- Buffer that ends the swing of a powered knee; one at each end of its travel, 240 a year.
- Datum: the knee's axis.
- It sits in a half-ring recess, 8.5 mm deep, between radii of 38.5 and 52 mm. The inner side is open, and a steel flange of 35 mm radius turns inside it. The flat end wall lies in a plane through the axis. Beside that wall, a strip 9 mm wide runs out through the rim; a cover ring ends at a radius of 55 mm.
- A steel lug strikes it: 14 mm wide, 7.5 mm thick, reaching a radius of 51 mm. At first touch the lug's centreline is 34° from the end wall.
- Energy at full speed: 5.8 J, to be absorbed within 4°.
- The gear must never see more than 147 N m.
- Sweat and skin warmth; it must last without care.

Taking 5.8 J in 4° means 83 N m on average, so a steel stop would overload the gear and soft rubber would run out of travel. I choose polyurethane of 60 Shore D, of the polyether kind, as warm sweat slowly breaks down the polyester kind.

The block fills the recess from the end wall to the lug, about 20 mm along the middle of the ring. In 4° the lug moves 3.1 mm there, so the block shortens by about a sixth. I estimate a peak of 145 N m, just under the limit; this must be tested.

Its striking face is cut parallel to the lug's flank, so they meet flat and not on an edge. The back bears on the end wall, and an ear fills the strip beside it out to 55 mm. The block is 8 mm thick, with 0.3 mm of play at the recess's outer wall. Turned over, the same piece serves the other end. At this volume it is milled from plate, held by tape. No cutter leaves a sharp inner corner at the ear's root, and the radius from a 6 mm cutter would foul the recess's edge by 0.5 mm. So that corner has a radius of 1 mm, from a 2 mm cutter, which just clears the edge, by 0.09 mm.

The part in build123d (millimetres):

```python
"""Knee stop."""

import math
from build123d import *

HIP_RANGE = (-21, 108)
KNEE_RANGE = (-2, 112)
STOP_LEAD = 1  # degrees before the controller's limit at which the lug meets its buffer; a knee that overruns at full speed stops 3 past the limit
HEAD_R = 59
CHASSIS_INSET = 3
CHASSIS_BORE = 77
SPLINE_D = 70
STOP_LUG_W = 14
RECESS_R = 52
STOP_EAR = 9
STOP_EAR_R = 1  # at the ear's root, from a 2 mm cutter; a larger one's radius fouls the recess's edge
STOP_T = 8
STOP_GUARD = (SPLINE_D + 1, 2 * (HEAD_R - CHASSIS_INSET - 1), 0.46)  # a ring that shuts the recess against fingers and cloth
ADD, CUT, KEEP = Mode.ADD, Mode.SUBTRACT, Mode.INTERSECT


def facing(point, way, x_dir=None):
    return Location(Plane(origin=point, x_dir=x_dir, z_dir=way) if x_dir else Plane(origin=point, z_dir=way))


def spot(axis, level, uv):
    return {"X": (level, *uv), "Y": (uv[0], level, uv[1]), "Z": (*uv, level)}[axis]


def rods(d, span, at=((0, 0),), axis="Z", mode=ADD):
    with Locations(*[facing(spot(axis, sum(span) / 2, p), spot(axis, 1, (0, 0))) for p in at]):
        Cylinder(d / 2, abs(span[1] - span[0]), mode=mode)


def holes(d, span, at=((0, 0),), axis="Z"):
    rods(d, span, at, axis, CUT)


def prism(sketch, span, axis="Z", mode=ADD):
    plane = {"X": Plane.YZ.offset(min(span)), "Y": Plane.XZ.offset(-max(span)), "Z": Plane.XY.offset(min(span))}[axis]
    extrude(plane * sketch, abs(span[1] - span[0]), dir=plane.z_dir, mode=mode)


def rounding(before, corner, after, r):
    """Start, middle and end of the arc that rounds a corner."""
    c = Vector(*corner[:2])
    a, b = (Vector(*before[:2]) - c).normalized(), (Vector(*after[:2]) - c).normalized()
    half = math.radians(a.get_angle(b)) / 2
    return c + a * r / math.tan(half), c + (a + b).normalized() * (r / math.sin(half) - r), c + b * r / math.tan(half)


def outline(corners):
    """A closed sketch through corners (u, v), or (u, v, radius) where they are rounded."""
    arcs = [rounding(corners[k - 1], c, corners[(k + 1) % len(corners)], c[2]) if len(c) > 2 else (Vector(*c),) for k, c in enumerate(corners)]
    with BuildSketch() as sketch:
        with BuildLine():
            for before, arc in zip(arcs[-1:] + arcs, arcs):
                if (before[-1] - arc[0]).length > 1e-6:
                    Line(before[-1], arc[0])
                if len(arc) > 1:
                    ThreePointArc(*arc)
        make_face()
    return sketch.sketch


def about(size):
    return -size / 2, size / 2


def sector(r, start, end):
    with BuildSketch() as sketch:
        with BuildLine():
            arc = CenterArc((0, 0), r, start, end - start)
            Polyline(arc @ 1, (0, 0), arc @ 0)
        make_face()
    return sketch.sketch


def stop_recess(inset=0):
    """Half a disc; at both ends it runs out through the rim, where the buffers' ears lie."""
    with BuildSketch() as sketch:
        add(sector(RECESS_R - inset, 90, 270))
        Rectangle(STOP_EAR - inset, 2 * HEAD_R, align=(Align.MAX, Align.CENTER))
    return sketch.sketch


def stop_face(joint):
    """The face of a buffer: X runs along the lug's flank as it meets the buffer, and Y toward the lug."""
    low, high = {"hip": HIP_RANGE, "knee": KNEE_RANGE}[joint]
    return Rot(0, 0, 180 - (high - low) / 2 + STOP_LEAD) * Pos(0, -STOP_LUG_W / 2)


joint = "knee"

with BuildPart() as p:
    prism(stop_recess(0.3), about(STOP_T))
    prism(stop_face(joint) * outline([(0, 0), (0, -HEAD_R), (HEAD_R, -HEAD_R), (HEAD_R, 0)]), about(STOP_T), mode=KEEP)
    rods(STOP_GUARD[1], about(STOP_T), mode=KEEP)
    holes(CHASSIS_BORE, about(STOP_T))
    ear_side = p.edges().filter_by(Axis.Z).filter_by_position(Axis.X, -STOP_EAR, 1 - STOP_EAR)
    fillet(ear_side.sort_by(Axis.Y)[0], STOP_EAR_R)

result = p.part
```
